At each end of an oak table, two horizontal rails, 90 mm apart, join the posts across a clear 576 mm and hold a 12 mm thick, 105.6 mm high apron between them, which makes 6,000 rails a year. From the posts' outer faces, the rail's face is to lie 6 mm back and the apron's 12 mm back; corner blocks stand between the rails from 38 mm back, each joined by an 8 mm dowel 20 mm from the post and a 4 × 45 mm screw 37 mm from it, both 49 mm back. The upper rail is glued under a top edging 32 mm thick and shares a 900 N load at mid-span.

A moulded oak section of 55 × 25 mm carries its groove along the whole length, so the moulder cuts it in the same pass. The groove is 12.2 mm wide and 8 mm deep. The apron enters 7.8 mm each side, leaving 0.2 mm for glue, and almost 6 mm of oak remains in front of it.

The moment at mid-span is 900 × 0.576 / 4 = 130 Nm. With the edging glued on, the beam is 57 mm deep. Counting only the 43 mm of width left by the groove, the stress is under 6 MPa.

Two dowel holes, 19 mm deep, enter from the grooved face. Two countersunk screw holes enter from the other, and 20 mm of each screw reaches into its block. The symmetrical pattern lets one piece work above and below.

The part in FreeCAD (millimetres):

```python
"""End rail, drawn groove up, as the lower one; y runs outward from the posts' inner faces, which lie POST inside their outer faces."""

import FreeCAD as App
import Part
from FreeCAD import Vector

DEPTH = 710
OVERHANG = 5
POST = 62
RAIL_H, RAIL_SETBACK, EDGE_R = 25, 6, 1.5
APRON_SETBACK = 12
END_RAIL_W, APRON_T, GROOVE_DEPTH, GLUE_FIT = 55, 12, 8, 0.2
LAP_INSET, LAP_PITCH, BLOCK_DOWEL_INSET = 11, 17, 20  # each lap of a block on a rail has a dowel and a screw
DOWEL_D, DOWEL_L = 8, 36
FRONT_T = 19
PUSH_ROOM = 7
HEAD_D = 8
CLEAR_D = 4.5
TIP_ROOM = 1
POST_Y = DEPTH / 2 - OVERHANG - POST
RAIL_OUT = POST - RAIL_SETBACK
APRON_OUT = POST - APRON_SETBACK
LAP_END = APRON_OUT - FRONT_T - PUSH_ROOM  # blocks lap the rails this far
LAP_LINE = LAP_END - LAP_INSET

half = POST_Y
dowel_x = half - BLOCK_DOWEL_INSET
screw_x = dowel_x - LAP_PITCH

groove_w = APRON_T + GLUE_FIT
groove = Part.makeBox(
    2 * half,
    groove_w,
    2 * GROOVE_DEPTH,
    Vector(-half, APRON_OUT - APRON_T / 2 - groove_w / 2, RAIL_H - GROOVE_DEPTH),
)

piece = Part.makeBox(2 * half, END_RAIL_W, RAIL_H, Vector(-half, RAIL_OUT - END_RAIL_W, 0))
long_edges = [e for e in piece.Edges if abs(e.tangentAt(e.FirstParameter).x) > 0.99]
piece = piece.makeFillet(EDGE_R, long_edges).cut(groove)

# Screws from below
for x in (-screw_x, screw_x):
    foot = Vector(x, LAP_LINE, 0)
    piece = piece.cut(Part.makeCylinder(CLEAR_D / 2, RAIL_H, foot))
    piece = piece.cut(Part.makeCone(HEAD_D / 2, 0, HEAD_D / 2, foot))  # 90 degree head

# Dowels from above
for x in (-dowel_x, dowel_x):
    piece = piece.cut(
        Part.makeCylinder(
            DOWEL_D / 2, DOWEL_L / 2 + TIP_ROOM, Vector(x, LAP_LINE, RAIL_H), Vector(0, 0, -1)
        )
    )

result = piece
Part.show(result)
```
